- The foot of a rudder frame on an air-driven boat: it carries three rudder bearings and lifts the frame off the deck.
- Datum: the middle rudder's hinge axis at the deck's top face; x runs aft, y to starboard.
- Hinge bushes: plastic, 5.5 mm outside, 3.25 mm long below their flange, at x = 0 and y = 0 and ±135.
- M3 frame bolts run down through the deck at x = -17, y = ±12 and ±122.
- The frame's feet and the bush flanges rest 13 mm above the deck.
- A cable gland ends at x = -29, and a cross bar begins at x = +8.
- Worst load: 25 N sideways on the middle bush.
- Rain and sun. Ten a year.

One piece holds all three bearings, so their 135 mm spacing comes from a single routing setup and not from assembly.

Plywood suits it. It is light for a 13 mm thick spacer, it can be glued to the deck, and the bush load is small: 25 N over 5.5 x 3.25 mm is 1.4 MPa. The board is 15 mm, so it is faced to 13 first, because that thickness sets the height of the frame.

The rail is 34 mm wide and runs from x = -27 to +7, which leaves 2 mm to the gland and 1 mm to the cross bar. That puts 4 mm of wood behind each bush hole. At 286 mm long, it reaches 21 mm beyond the outer bolts.

Bush holes are 5.6 mm and bolt holes 3.4 mm, all straight through. Paint keeps the wet out, except in the bush holes, which are masked so that the fit stays. The deck closes them below, and rain that creeps past a hinge would stand there against bare ply. So their walls are soaked with thin epoxy over the full 13 mm, and wiped out before it sets, ahead of the bushes.

The model, in build123d:

```python
"""Bottom rail.

The origin is the middle of its underside, 10 mm forward of the brief's datum: the hinges lie at x = +10.
The constants in X and Z are places on the whole boat, from its transom and its flat bottom.
"""

from build123d import *

M3_HOLE = 3.4
DECK_Z = 91
FRAME_LOW = 104
RAIL_X = -116
RAIL_W = 34
RAIL_L = 286
RISER_T = FRAME_LOW - DECK_Z
FLANGE_HOLE_Y = 12
POST_X = -123
BRACKET_BOLT_Y = 122
RAIL_BOLTS = [(POST_X, s * y) for y in (FLANGE_HOLE_Y, BRACKET_BOLT_Y) for s in (-1, 1)]
HINGE_X = -106
RUDDER_PITCH = 135
BUSH_HOLE = 5.6
UP = (Align.CENTER, Align.CENTER, Align.MIN)
thickness = RISER_T

with BuildPart() as bar:
    Box(RAIL_W, RAIL_L, thickness, align=UP)
    with Locations((HINGE_X - RAIL_X, 0)):
        with GridLocations(0, RUDDER_PITCH, 1, 3):
            Hole(BUSH_HOLE / 2)
    with Locations([(x - RAIL_X, y) for x, y in RAIL_BOLTS]):
        Hole(M3_HOLE / 2)

result = bar.part
```
